A gear in a window operator swings this arm, which pulls on a link that runs from its pin toward the sash's hinge edge; the pull is away from that edge. Datum: the gear's axis, with x and y in the arm's plane.
- Gear hub: hexagon 19.08 mm across flats, corners turned to 20.68, one corner 29.5° from x; pressed in and staked over a 3 mm thickness.
- Link pin at x 105.8, y 29.2: 4.6 mm shank with a 90° conical tail, 7.5 mm across, that ends flush on the gear's side.
- A fixed 22 mm washer lies partly in the arm's plane, 32 mm from the datum. Seen from the arm, its centre travels clockwise from −4° to −222°, and must pass freely.
- Load: 25 N m at the hub, reversing; up to 780 N at the pin, nearly along the arm, or 230 N square to it.
- Rain and coastal air. 200,000 a year.

The washer's path decides the outline. It leaves free only a sector above the x axis, so the arm rises from the hub before it runs out to the pin. Past the corner radius at the hub, its lower edge stays above y = 17, and its back slopes away to let the washer pass at the other end.

The arm is a flat 3 mm blank from a progressive die. The width falls from about 20 mm near the hub to 10 mm at the eye, as the bending moment does: 230 N at 86 mm gives some 100 MPa at the wide end.

Round the hexagon at least 4.7 mm of metal remains, about one and a half thicknesses, to stand the press fit. The hole takes a reversing 25 N m, so I use C45 hardened to 40 HRC, then phosphate and paint.

The eye is 13.2 mm across. Its countersink is 1.8 mm deep and leaves 1.2 mm of straight hole for the pin.

CAD program (CadQuery, mm):

```python
"""Planet arm."""

from math import asin, cos, degrees, radians, tan
import cadquery as cq

ARM_T = 3.0
END_PLAY = 0.12
RIVET_PLAY = 0.25
MODULE = 1.5
SUN_TEETH, PLANET_TEETH = 20, 19
SUN_T, PLANET_T = 4.8, 5.6  # the thicker planet keeps its arm clear of the sun
WORM_D, SLOPE = 14.0, 30
LEAD_ANGLE = degrees(asin(MODULE / WORM_D))
HELIX = SLOPE - LEAD_ANGLE
PLANET_R = MODULE * PLANET_TEETH / 2 / cos(radians(HELIX))
MID = 20.6  # middle of the sun gear
SUN_Z = MID - SUN_T / 2
LONG_Z = SUN_Z + SUN_T + END_PLAY / 3
PLANET_Z = LONG_Z - RIVET_PLAY / 2 - PLANET_T - ARM_T
LONG_ANGLE = 141
PLANET_ANGLE, ELBOW_AT, EYE_R, HUB_R = 117, (105.8, 29.2), 6.6, 15.0
PLANET_CORNERS = [(-13.4, 6.6), (0, 0), (14.9, 0), (14.9, 17.6, 5), (106, 22.7), (106, 32.1), (2.5, 38.6, 22)]
HEX_AF = 19.0
HEX_D = 20.6
PLANET_TURN = (LONG_ANGLE + 180 + (LONG_ANGLE % (360 / SUN_TEETH) * SUN_TEETH - 180) / PLANET_TEETH
               - degrees((MID - PLANET_Z - ARM_T - PLANET_T / 2) * tan(radians(HELIX)) / PLANET_R))  # puts the teeth in mesh
ELBOW_SINK = 8.2
ELBOW_SHANK = 4.6


def rounded(corners):
    """A plate through corners (x, y) or (x, y, radius)."""
    plate = cq.Workplane("XY").polyline([c[:2] for c in corners]).close().extrude(ARM_T)
    for x, y, *r in corners:
        if r:
            plate = plate.edges("|Z").edges(cq.selectors.NearestToPointSelector((x, y, ARM_T / 2))).fillet(r[0])
    return plate


def disc(d, at=(0, 0)):
    return cq.Workplane("XY").center(*at).circle(d / 2).extrude(ARM_T)


def hub_hole():
    """A hexagon with its corners turned off."""
    return (
        cq.Workplane("XY")
        .polygon(6, HEX_AF / cos(radians(30)))
        .extrude(ARM_T)
        .intersect(disc(HEX_D))
        .rotate((0, 0, 0), (0, 0, 1), PLANET_TURN - PLANET_ANGLE)
    )


arm = (
    rounded(PLANET_CORNERS)
    .union(disc(2 * HUB_R))
    .union(disc(2 * EYE_R, ELBOW_AT))
    .edges("|Z")
    .edges(cq.selectors.NearestToPointSelector((ELBOW_AT[0] - EYE_R, ELBOW_AT[1] + 3, ARM_T / 2)))
    .fillet(5)
    .cut(hub_hole())
    .faces(">Z")
    .workplane(origin=(*ELBOW_AT, ARM_T))
    .cskHole(ELBOW_SHANK, ELBOW_SINK, 90)
)

result = arm
```
